When the vehicle's lift is down, its frame should lie on the chassis and not hang on the drive's crank. Please design the support that goes between them, at four places.

Each sits on the top edge of a girder, at 220 mm above the floor. The girder is 10 mm thick, but milled to 8 mm at two of the places. The flat underside of the steel lift frame comes down to 225 mm nominal. After welding, that gap differs from vehicle to vehicle. The linkage has 0.4 mm of play. At the bottom the crank is at its dead centre, and it must not jam against a support that is too high.

If someone sets 600 kg on the lowered top, 100 mm off centre, one support takes up to 3.7 kN, with shocks of perhaps twice that. Above it there is only the frame's flat face, so nothing may stick up. 800 a year.

The height has to be fitted to each vehicle, so the support is a separate small block and not part of the girder. It is laser-cut from 10 mm S355 plate, like the girder, and faced underneath to suit, nominally 5 mm high. The right height is 0.2 mm more than where the empty frame just touches at the crank's dead centre. At a mere touch the frame's own weight has closed the linkage's 0.4 mm of play downwards, and the crank would share a load. With 0.2 mm more the frame lies on the pads, and 0.2 mm of play is left before the crank jams.

At 36 × 12 mm it covers the girder's edge with 1 or 2 mm over on each side. Two countersunk M4 screws, 18 mm apart, hold it. Their heads lie 0.3 mm below the top face, which keeps them off the frame. The top is not machined to fit: with more than 0.3 mm off it, the heads would stick up.

Less the countersinks, about 288 mm² touches the frame. A shock of 7.4 kN gives 26 MPa, so neither face will be dented.

CAD program (FreeCAD, mm):

```python
"""Rest pad; z = 0 is its foot, on the girder's top edge, 220 above the floor. Faced underneath, to 0.2 more than the height at which the empty frame
just touches at the crank's dead centre. The linkage has 0.4 of play, so that the pads take the load and its
shocks, and the crank can't jam against them. Only the middle size is drawn"""

import FreeCAD as App
import Part
from FreeCAD import Vector

GIRDER_TOP = 220
FRAME_Z = 225
REST_PAD = (36, 12, FRAME_Z - GIRDER_TOP)
REST_BOLTS = 18
REST_SUNK = 0.3
SIDES = (-1, 1)
CLEAR = {3: 3.4, 4: 4.5, 5: 5.5, 6: 6.6, 8: 9, 10: 11}  # ISO 273, medium


def grid(dx, dy, centre=(0, 0)):
    return [(centre[0] + i * dx / 2, centre[1] + j * dy / 2) for i in (SIDES if dx else (0,)) for j in (SIDES if dy else (0,))]


p = Part.makeBox(*REST_PAD, Vector(-REST_PAD[0] / 2, -REST_PAD[1] / 2, 0))
sink = 1.12 * 4 + REST_SUNK  # radius, and at 90 degrees also the depth to the cone's tip
for x, y in grid(REST_BOLTS, 0):
    p = p.cut(Part.makeCylinder(CLEAR[4] / 2, REST_PAD[2] + 2, Vector(x, y, -1)))
    p = p.cut(Part.makeCone(0, sink, sink, Vector(x, y, REST_PAD[2] - sink)))

result = p
Part.show(result)
```
